Inside a tool balancer, a spiral power spring winds round a fixed spindle, and a bush that slides on from behind must hold its inner end against 3.0 N m. Measured back from the face of a 6001 bearing, whose inner ring is 17.1 mm across and whose outer ring turns, the spindle is 12 mm in diameter with two flats 9 mm apart for 30.9 mm, and the fixed rear cover stands at 31.7 mm. The lid of the spring's pocket turns with the outer ring, and its 21 mm hole surrounds the bush from 30.8 to 31.4 mm. The greased strip, 0.65 × 30 mm, lies from 0.55 to 30.55 mm; its innermost coil is 20.1 mm inside, and its end turns in at 90°, with an inner radius of 1.3 mm, to 7.4 mm from the axis; 20,000 bushes are needed a year.

The slot and the flatted bore run the whole length, so the bush is pressed and sintered in steel: the die forms the slot, a core rod forms the bore, and nothing is cut.

- **Bore:** it has 0.25 mm of play over the flats, so the bush drops onto the spindle. The flats' edges take 3,000/7.9 = 380 N, spread along about 30 mm.
- **Slot:** it is 2 mm wide and 2.8 mm deep, and it stands over a flat, where 2.6 mm of wall is left. Over the round part of the bore only 1.1 mm would remain. The edge under the strip's bend is rounded to 1.4 mm, so the bend doesn't lie on a corner.
- **Body:** 20 mm across, it fills the innermost coil and leaves 0.5 mm all round in the lid's hole.
- **Ends:** a 16.5 mm nose faces only the bearing's inner ring, so the bush can't rub on the turning outer ring. Its 31.3 mm length leaves 0.4 mm of end play.

The model, in OpenSCAD:

```openscad
// Spring bush. Z runs forward along the spindle: the bearing's face is at BEARING_Z,
// and the spring's pocket ends at POCKET_BACK, where its lid lies on it.

$fn = 96;

POCKET_BACK = -1.5;
BEARING_BORE = 12;
BEARING_Z = 29.3;
LID_T = 0.6;
STRIP_T = 0.65;
BUSH_D = 20;
BUSH_NOSE = 16.5;
BUSH_BACK = POCKET_BACK - LID_T;
BUSH_SLOT = [2, 2.8];  // width, depth
FLATS = 9;
STRIP_R = (BUSH_D + STRIP_T) / 2 + 0.05;
TAB_R = 2.5 * STRIP_T;
eps = 0.1;

module body() {
    rotate_extrude()
        polygon([
            [0, BUSH_BACK],
            [BUSH_D / 2, BUSH_BACK],
            [BUSH_D / 2, BEARING_Z - 0.7],
            [BUSH_NOSE / 2 + 0.1, BEARING_Z - 0.7],
            [BUSH_NOSE / 2, BEARING_Z - 0.1],
            [0, BEARING_Z - 0.1]
        ]);
}

module bore() {
    intersection() {
        circle(BEARING_BORE / 2 + 0.12);
        square([FLATS + 0.25, BUSH_D], center = true);
    }
}

// Slot for the strip, with a rounded lip that the tab bends over
module slot() {
    flank = STRIP_T / 2 - TAB_R;
    floor_x = BUSH_D / 2 - BUSH_SLOT[1];
    out = STRIP_R - STRIP_T / 2 - 0.1;
    lip_r = TAB_R - 0.2;

    offset(r = -lip_r) offset(delta = lip_r)
        offset(r = 0.3) offset(delta = -0.3)
            polygon([
                [floor_x, flank],
                [floor_x, flank - BUSH_SLOT[0]],
                [BUSH_D, flank - BUSH_SLOT[0]],
                [BUSH_D, 1],
                [out + 0.2, 1],
                [out - 0.1, flank]
            ]);
}

module bush() {
    difference() {
        body();
        translate([0, 0, BUSH_BACK - eps])
            linear_extrude(BEARING_Z - BUSH_BACK + eps) {
                bore();
                slot();
            }
    }
}

bush();
```
